An extraction hose, 62 mm across, has to be carried rearward from a mast on the robot's column.

The mast offers a flat top face 36 mm wide, with two M8 threads 106 mm apart, square to the hose's run. One hose holder stands there. A second one, fixed by two M8 at the same 106 mm, must stand 780 mm further back, with nothing below it. Each holder has a foot of 126 × 36 mm and needs a flat seat.

Allow for 100 N in any downward pull at the rear holder, from the hose's weight and jerks. The hose may sag between the holders but must not slip off sideways. The whole thing swings with the robot, so keep it light. Dust and coolant reach it. One per robot makes 400 a year.

The load is a cantilever: 100 N × 0.78 m = 78 Nm at the mast. A flat strip of 4 mm sheet, 150 mm wide, would see about 195 MPa, which is roughly where this aluminium yields. With its long edges turned up to 30 mm, the same sheet sees about 40 MPa. The edges also keep the hose from sliding off.

So the boom is a trough, laser cut and bent from 5052-H32. This alloy takes the 5 mm inside bends, where hard 6061 could crack. The part weighs under 2 kg and is coated.

Between the bends the floor is 132 mm flat, enough for the 126 mm holder feet. The length is 820 mm, which leaves 20 mm beyond each row of holes. Four 9 mm holes take the M8 screws; the front pair goes through into the mast.

The model, in build123d:

```python
"""Hose boom. A trough on the mast that carries the extraction hose to the rear."""

import math
from build123d import *

SHEET = 4
BEND = 5
CLEAR = {3: 3.4, 4: 4.5, 5: 5.5, 6: 6.6, 8: 9, 10: 11, 12: 13.5, 16: 17.5, 20: 22, 24: 25}
SUCTION_HOSE = 62
BOOM = 780
BOOM_TROUGH = (150, 30)


def polar(radius, angle, centre=(0, 0)):
    return centre[0] + radius * math.cos(math.radians(angle)), centre[1] + radius * math.sin(math.radians(angle))


def spot(way, level, at=(0, 0)):
    """A place on the face that looks along way; at holds the other two coordinates."""
    axis, origin, normal = "XYZ".index(way[1]), list(at), [0, 0, 0]
    origin.insert(axis, level)
    normal[axis] = 1 if way[0] == "+" else -1
    return Plane(origin, x_dir=(0, 1, 0) if axis == 0 else (1, 0, 0), z_dir=normal).location


def outline(points):
    """A face through (x, y) or (x, y, corner radius)."""
    face = Face(Wire.make_polygon([p[:2] for p in points]))
    for x, y, radius in (p for p in points if len(p) == 3):
        face = face.fillet_2d(radius, [face.vertices().sort_by_distance((x, y, 0))[0]])
    return face if face.normal_at().Z > 0 else -face


def raised(face, at, height, taper=0, mode=Mode.ADD):
    extrude(at * face, height, dir=Plane(at).z_dir, taper=taper, mode=mode)


def sunk(places, profile):
    tool = Solid.revolve(Plane.XZ * outline(profile), 360, Axis.Z)
    add([at * tool for at in places], mode=Mode.SUBTRACT)


def drilled(places, d, depth):
    sunk(places, [(0, 0), (d / 2, 0), (d / 2, -depth), (0, -depth - 0.3 * d)])


def turns(path):
    """The heading of each leg of a path, and the angle of each bend."""
    headings = [math.degrees(math.atan2(b[1] - a[1], b[0] - a[0])) for a, b in zip(path, path[1:])]
    return headings, [(b - a + 180) % 360 - 180 for a, b in zip(headings, headings[1:])]


def folded(path, width, thickness=SHEET, radius=BEND):
    """Sheet bent along path (x, z); the metal lies left of it, and width is centred on y."""
    headings, bends = turns(path)
    under = [(*p, radius + thickness * (bend > 0)) for p, bend in zip(path[1:], bends)]
    over = [(*polar(thickness / math.cos(math.radians(bend / 2)), heading + bend / 2 + 90, p), radius + thickness * (bend < 0))
            for p, heading, bend in zip(path[1:], headings, bends)]
    ends = polar(thickness, headings[0] + 90, path[0]), polar(thickness, headings[-1] + 90, path[-1])
    raised(outline([path[0], *under, path[-1], ends[1], *over[::-1], ends[0]]), spot("-Y", width / 2), width)


def on(face, points, level=0):
    return [face * Pos(x, y, level) for x, y in points]


def clamp_screws(hose):
    return [(way * (hose / 2 + 22), 0) for way in (-1, 1)]


BOOM_CLAMPS = [Pos(0, way * BOOM / 2, SHEET) for way in (1, -1)]

half, height = BOOM_TROUGH[0] / 2, BOOM_TROUGH[1]
with BuildPart() as boom:
    folded([(-half, height), (-half, 0), (half, 0), (half, height)], BOOM + 40)
    drilled([at for seat in BOOM_CLAMPS for at in on(seat, clamp_screws(SUCTION_HOSE))], CLEAR[8], SHEET)

result = boom.part
```
